In a small boat's drive a short link with a ball at each end joins the motor to the propeller shaft. One cup, the same for both shafts, holds each ball. Datum: the ball's centre.

- Ball: 5.92 mm, with a cross pin of 2 x 10 mm through its centre and a neck of 4 mm. The link leans up to 2°.
- Motor shaft: 2.3 mm round; it ends 4.3 mm from the datum. Motor screw heads begin at 13.1 mm.
- Propeller shaft: 2.28 mm, with a flat 5.5 mm long from its end, which lies 4.4 mm from the datum. From 10.7 mm off the datum a cone 1 mm long widens it to 2.96 mm.
- On the propeller shaft the cup's end face bears on a 9 mm washer, 11 mm from the datum, and takes the thrust astern.
- 12 mN m at 8,000 rpm, 53 mN m stalled, in both directions.
- Each cup comes off its shaft with a hex key.
- Damp air; 240 a year.

The washer fixes the end face 11 mm from the ball's centre. The mouth lies 3 mm beyond the centre, which makes the cup 14 mm long. The same length clears the motor's screw heads by 2.1 mm, so one part serves both shafts.

The socket is 6 mm wide and 7 mm deep. A slot of 2.05 mm, 5 mm deep, drives the cross pin with little backlash and leaves 1 mm behind it for the link's movement. In a stall each end of the pin presses with 53 / (2 x 3.75) = 7 N on a wall 1.5 mm thick, which is little for brass.

The outside is 9 mm. That leaves 3.35 mm of wall round the 2.3 mm bore, so an M3 x 3 set screw lies below the surface. It sits 7.5 mm from the ball's centre, over the flat. The propeller shaft's cone begins 0.3 mm inside the cup, where the bore's chamfer of 0.3 mm clears it.

Free-cutting brass doesn't rust. Both bores are turned in one chucking, so that they run true; slot and thread follow.

CAD program (FreeCAD, mm):

```python
"""Coupling cup. Either end of the double ball-and-pin joint: one sits on the motor, one on the propeller shaft.
Its origin lies on the end face, 11 mm from the ball's centre; z runs toward the mouth."""

import FreeCAD as App
import Part
from FreeCAD import Vector

LEAD_IN = 0.3
MOTOR_SHAFT_D = 2.3
COUPLING_D, CUP_L, CUP_SOCKET_L, CUP_SLOT_W, CUP_SLOT_L, CUP_SCREW_AT = 9, 14, 7, 2.05, 5, 3.5
BALL_D = 6


def turned(profile):
    """A round piece about z from its half section, as (diameter, z)."""
    points = [Vector(d / 2, 0, z) for d, z in profile]
    face = Part.Face(Part.makePolygon(points + points[:1]))
    return face.revolve(Vector(0, 0, 0), Vector(0, 0, 1), 360)


floor = CUP_L - CUP_SOCKET_L
outside = [(COUPLING_D - 0.6, 0), (COUPLING_D, 0.3), (COUPLING_D, CUP_L - 0.3), (COUPLING_D - 0.6, CUP_L)]
cup = turned([(MOTOR_SHAFT_D, LEAD_IN), (MOTOR_SHAFT_D + 2 * LEAD_IN, 0), *outside, (BALL_D + 0.6, CUP_L), (BALL_D, CUP_L - 0.3), (BALL_D, floor), (MOTOR_SHAFT_D, floor)])
slot = Part.makeBox(2 * COUPLING_D, CUP_SLOT_W, CUP_SLOT_L, Vector(-COUPLING_D, -CUP_SLOT_W / 2, CUP_L - CUP_SLOT_L))
screw_hole = Part.makeCylinder(1.5, COUPLING_D, Vector(0, 0, CUP_SCREW_AT), Vector(0, 1, 0))
cup = cup.cut(slot).cut(screw_hole)

result = cup.removeSplitter()
Part.show(result)
```
